A humanoid robot is picked up by a grip on its back, and two of these parts tie the grip to the frame. Each takes half the weight, 145 N, pulling straight up.

Take the M3 screw of the grip's foot as datum. The frame has two posts, 6.2 mm across, with M3 threads 57 and 77 mm below the datum, in one line with it. The foot's seat must lie 10 mm behind the post ends to bring the foot out through the trunk's cover. The grip's bar is 30 mm behind that seat and 18 mm above the screw. The foot is 7 mm wide, and reaches 5 mm below and 14 mm above its screw where it sits.

The part is hidden under the cover, indoors. 8,000 a year, the same left and right.

The pull is upward but acts 35 mm behind the middle of this part, so it mainly bends it: 145 × 35 = 5,100 N mm. Flat bar does the job. I take 6061-T6, 8 mm wide and 10 high, the height being the step from posts to foot. At a 3.2 mm screw hole 4.8 mm of width remain, and the stress is 5,100 / (4.8 × 10² / 6) = 64 MPa, against a yield of 276.

The bar tips about the upper post, so the lower screw holds it down with 145 × 40 / 20 = 290 N, which is little for an M3.

The bar is sawn 96 mm long. It runs 14 mm above the datum, under the full length of the foot, and 5 mm past the last screw. There are three holes on the centre line: two plain ones for the posts and an M3 thread for the foot. Drilled in a jig, it needs no milling, and it fits either side.

The part in build123d (millimetres):

```python
"""Handle stay."""

from functools import cache
from build123d import *

BOLT_HOLE = 3.2
STAY = (8, 10)
STAY_ENDS = (-82, 14)
STAY_HOLES = (-57, -77)


@cache
def make_handle_stay():
    """Carries a foot of the handle on the torso frame, through a slot of the back cover.
    X runs up the bar from the foot's screw, and Z backward from the post ends."""
    with BuildPart() as p:
        with BuildSketch(Plane.YZ.offset(STAY_ENDS[0])), Locations((0, STAY[1] / 2)):
            Rectangle(*STAY)
        extrude(amount=STAY_ENDS[1] - STAY_ENDS[0])
        Hole(1.5, STAY[1] + 1)
        with Locations(*((x, 0) for x in STAY_HOLES)):
            Hole(BOLT_HOLE / 2, STAY[1] + 1)
    return p.part


result = make_handle_stay()
```
